- One of two upright posts that guide the sprung carriage of a robot's driven wheel, 10 mm up and 10 down.
- Heights are from the post's foot, which stands on a 4 mm chassis plate. The underside of a 5 mm deck lies at 127. Each plate has a 6.6 mm hole on the post's axis.
- A linear ball bush, 12 bore and 57 long, rests between 16 and 73 and moves with the carriage.
- A spring seat with a 12.2 bore has its top face at 118. It must be held there against 120 N upward, when the carriage stops against it.
- The carriage is already on the post when its foot is tightened, so a tool must keep the post from turning.
- Bending: 6 N m from the motor's peak torque and 7 N m across it from the wheel's overhang.
- Dry, indoors. 400 a year.

Balls run straight on this post, so the surface decides the material: C45, turned, induction hardened to 58 HRC where the bush travels (6 to 83), then ground to 11.99 mm.

The two bending moments combine to 9.2 N m. On a 12 mm section that is 9,200/170 = 54 MPa, so the bush's bore sets the diameter, not strength.

Both ends are square and tapped M6, 15 deep. The post is thus a 127 mm spacer between chassis and deck, and screws through the two plates hold it.

A groove of 11.5 diameter starts at 118, right above the spring seat, for a standard 12 mm circlip.

A 4 mm cross hole at 98 takes a pin while the foot's screw is tightened. It lies above the balls' run and below the upper thread's drilling, which ends at 108. Half-millimetre chamfers lead the bush on.

The model, in build123d:

```python
"""Guide post."""

from build123d import *

CUT = Mode.SUBTRACT
X = Vector(1, 0, 0)
Z = Vector(0, 0, 1)
CHASSIS_Z = 32
CHASSIS_T = 4
FLOOR = CHASSIS_Z + CHASSIS_T
DECK_Z = 163
GUIDE_D = 12
GUIDE_PLAY = 0.01
GUIDE_THREAD = 15
TOMMY_D = 4
TOMMY_Z = 134
GUIDE_GROOVE, GUIDE_CLIP_T = 11.5, 1  # DIN 471
SEAT_Z = 150
SEAT_T = 4


def rods(d, starts, way, length, mode=Mode.ADD):
    add([Solid.make_cylinder(d / 2, length, Plane(origin=Vector(p), z_dir=way)) for p in starts], mode=mode)


def bores(d, starts, way, depth):
    rods(d, starts, way, depth, CUT)


def turned(*profile, mode=Mode.ADD):
    """A revolve about z of the corners (radius, z)."""
    with BuildSketch(Plane.XZ, mode=Mode.PRIVATE) as section:
        Polygon(*profile, align=None)
    revolve(section.sketch, Axis.Z, mode=mode)


top, r, clip = DECK_Z - FLOOR, (GUIDE_D - GUIDE_PLAY) / 2, SEAT_Z + SEAT_T - FLOOR
with BuildPart() as post:
    turned((0, 0), (r - 0.5, 0), (r, 0.5), (r, clip), (GUIDE_GROOVE / 2, clip), (GUIDE_GROOVE / 2, clip + GUIDE_CLIP_T + 0.1), (r, clip + GUIDE_CLIP_T + 0.1),
           (r, top - 0.5), (r - 0.5, top), (0, top))
    for z, way in ((0, Z), (top, -Z)):
        bores(6, [(0, 0, z)], way, GUIDE_THREAD)
        bores(5, [(0, 0, z)], way, GUIDE_THREAD + 4)
    bores(TOMMY_D, [(-GUIDE_D, 0, TOMMY_Z - FLOOR)], X, 2 * GUIDE_D)  # a pin in it holds the post against its screws

result = post.part
```
